This piston rod is also the pin that stops 25 kg pallets. Heights are from the shoulder that rests on the piston. Below it, the rod centres the piston in a 12 mm hole 7 deep, whose top 2 mm is opened to 14.4 for an O-ring, then a spacer in a 12 mm hole 2 deep; an M8 x 16 screw from below clamps both, with 12.5 mm of its length left for the rod. The rod slides 20 mm in a 20 mm lined bush. Raised, the bush spans 20.5 to 50.5, and a fixed key spans 51.5 to 56.5 with its face 7.6 off the axis. Lowered, all of these lie 20 higher on the rod, and the lip seal then spans 36.5 to 40.5. The pallet strikes the keyed side at 84.5 with 3,200 N; there is room up to 95. Halls are dusty. Yearly need: 1,500.

The blow acts 34 mm above the bush, 109 N m. With the flat cut, the section modulus is about 630 mm³, so the stress is 172 MPa. At mid-bush the full round sees 202 MPa at most, two thirds of C45's yield. The rod is turned, flat milled, induction hardened, ground to 19.92 and chromed for the bush and seal.

The tip ends at 89.5, 5 mm above the blow, with a chamfer. The flat lies 7.3 off the axis, 0.3 clear of the key, and is 39.5 long, so it still passes the key by 1.5 mm at the top of the stroke. It runs out in a 30 degree ramp, because it enters the bush when the rod is lowered and a step would scrape the lining. The ramp ends about 5 mm above the seal.

The stem is 11.96 across and 8.5 long, so it enters the spacer by 1.5 mm without bottoming. Its root has a 0.5 radius, which lies in the O-ring's recess and so clears the piston.

The model, in build123d:

```python
"""Rod 32."""

from dataclasses import dataclass
from math import pi, radians, tan
from build123d import *

fit = 0.04
chrome = 0.02  # a side; a rod's running length is drawn as ground, before its plating
edge = 0.3  # broken edge
point_angle = 140
pad_t = 2.5
pad_sink = 1
pad_proud = pad_t - pad_sink
stem_pilot, stem_gap = 2, 0.5  # the rod's stem centres the spacer and stops short of its web
flat_play = 0.2  # from the flat to key_y; the key's face lies 0.1 further out, so that the bush takes the pallet's blow
flat_overrun = 1.5  # the flat's end stays clear of the key when the upper pad is squeezed
rod_blend = 0.5  # root of the stem; at the flat's end the ramp cuts this round away
coarse = {3: 0.5, 4: 0.7, 5: 0.8, 6: 1, 8: 1.25, 10: 1.5}
UP = Vector(0, 0, 1)
BACK = Vector(0, 1, 0)


@dataclass(frozen=True)
class Size:
    """Sizes of the rod's cylinder. Names that end in _z are heights above its foot; the rod itself is drawn with its shoulder at z = 0."""

    bore: int
    stroke: int
    raised: int
    rod: int
    tip_z: float  # rod down
    tip_chamfer: tuple  # radial, along
    floor_z: float  # floor of the lower chamber
    stem: int
    bolt: tuple  # thread, length
    bolt_seat: tuple  # diameter, depth
    piston_d: float
    piston_h: float
    seal_groove: tuple  # root diameter, width
    spacer_h: float
    magnet: tuple  # outside, inside, width
    band: tuple  # wear ring: thickness, width
    pad: tuple  # outside, inside
    bush: tuple  # outside, length
    bush_z: float
    gland: tuple  # rod seal groove: diameter, width
    gland_z: float
    pallet_kg: int
    blow_n: int
    washer: float = 0  # thickness, under the piston screw
    magnet_grade: tuple = ("ferrite", 0.0036)  # plastic-bonded; grams per mm3

    @property
    def roof_z(self):
        return self.floor_z + 2 * pad_proud + self.spacer_h + self.piston_h + self.stroke

    @property
    def spacer_z(self):
        return self.floor_z + pad_proud + self.raised

    @property
    def piston_z(self):
        return self.spacer_z + self.spacer_h

    @property
    def shoulder_z(self):
        return self.piston_z + self.piston_h - pad_sink

    @property
    def ground_d(self):
        return self.rod - fit - 2 * chrome

    @property
    def rod_length(self):
        return self.tip_z + self.raised - self.shoulder_z

    @property
    def stem_length(self):
        return self.piston_h - pad_sink + stem_pilot - stem_gap

    def push(self, mpa):
        return round(mpa * pi / 4 * self.bore**2)


S32 = Size(bore=32, stroke=20, raised=0, rod=20, tip_z=125, tip_chamfer=(1, 1.7), pallet_kg=25, blow_n=3200,
           floor_z=14, stem=12, bolt=(8, 16), bolt_seat=(14, 8), piston_d=31, piston_h=8, seal_groove=(24, 3.5),
           spacer_h=13, magnet=(29.5, 20, 5), band=(1.5, 4.5), pad=(29, 23), bush=(23, 30), bush_z=76, gland=(26, 4), gland_z=72)


@dataclass
class Drilled:
    """A hole from `at` along `way`; depth is that of the full diameter. thread: major diameter, pitch, depth."""

    at: Vector
    way: Vector
    d: float
    depth: float
    thread: tuple = None
    flat: bool = False
    reamed: bool = False

    def __post_init__(self):
        self.at = Vector(self.at)


def tapped(at, way, m, length, depth=None, flat=False):
    pitch = coarse[m]
    return Drilled(at, way, round(m - pitch, 1), depth or length + 3 * pitch, (m, pitch, length), flat)


barrel_h = 66
flange32_h = 19
nest_depth = 7
cover32_h = 16
boss32_h = 18
key_y = 7.5
key_h = 5
cover32_z = barrel_h + flange32_h - nest_depth
boss32_top_z = cover32_z + cover32_h + boss32_h
flat32_y = key_y - flat_play
flat32_length = S32.tip_z - boss32_top_z + key_h + S32.stroke + flat_overrun
flat32_slope = 30  # the flat runs out in a ramp, so that no step scrapes the bush


def half_section(points):
    """The sketch of a turned piece, from (diameter, height) corners."""
    with BuildSketch(Plane.XZ) as sketch:
        Polygon(*[(d / 2, z) for d, z in points], align=None)
    return sketch.sketch


def cutters(holes):
    """The room that each drilled hole takes."""
    rooms = []
    for hole in holes:
        tip = 0 if hole.flat else hole.d / 2 / tan(radians(point_angle / 2))
        mouth = [(hole.thread[0], 0), (hole.thread[0], hole.thread[2]), (hole.d, hole.thread[2])] if hole.thread else [(hole.d, 0)]
        with BuildPart() as room:
            revolve(half_section([(0, 0), *mouth, (hole.d, hole.depth), (0, hole.depth + tip)]))
        rooms.append(room.part.moved(Plane(hole.at, z_dir=hole.way).location))
    return rooms


def rod_outline(s):
    d, stem, (radial, along) = s.ground_d, s.stem - fit, s.tip_chamfer
    return [(stem - 2 * edge, -s.stem_length), (stem, edge - s.stem_length), (stem, 0), (d - 2 * edge, 0), (d, edge), (d, s.rod_length - along), (d - 2 * radial, s.rod_length)]


def rod_hole(s):
    web = s.spacer_h - s.bolt_seat[1] - stem_pilot + stem_gap
    return tapped((0, 0, -s.stem_length), UP, s.bolt[0], s.bolt[1] - web + 2 * coarse[s.bolt[0]])


s = S32
flat_way = BACK
flat_at = flat32_y
flat_length = flat32_length
flat_slope = flat32_slope

with BuildPart() as piece:
    revolve(half_section([(0, -s.stem_length), *rod_outline(s), (0, s.rod_length)]))
    fillet(piece.edges().filter_by(GeomType.CIRCLE).filter_by_position(Axis.Z, -0.01, 0.01).sort_by(SortBy.RADIUS)[0], rod_blend)
    add(cutters([rod_hole(s)]), mode=Mode.SUBTRACT)
    if flat_way:  # the key runs on this flat, which stays above the rod seal
        with BuildSketch(Plane(flat_way * flat_at + UP * s.rod_length, flat_way, flat_way.cross(UP))):
            RectangleRounded(s.rod, 2 * flat_length, rod_blend, align=(Align.MIN, Align.CENTER))
            if flat_slope:
                Polygon((0, 0), (0, -flat_length), (s.rod, -flat_length - s.rod / tan(radians(flat_slope))), align=None)
        extrude(amount=s.rod, both=True, mode=Mode.SUBTRACT)

result = piece.part
```
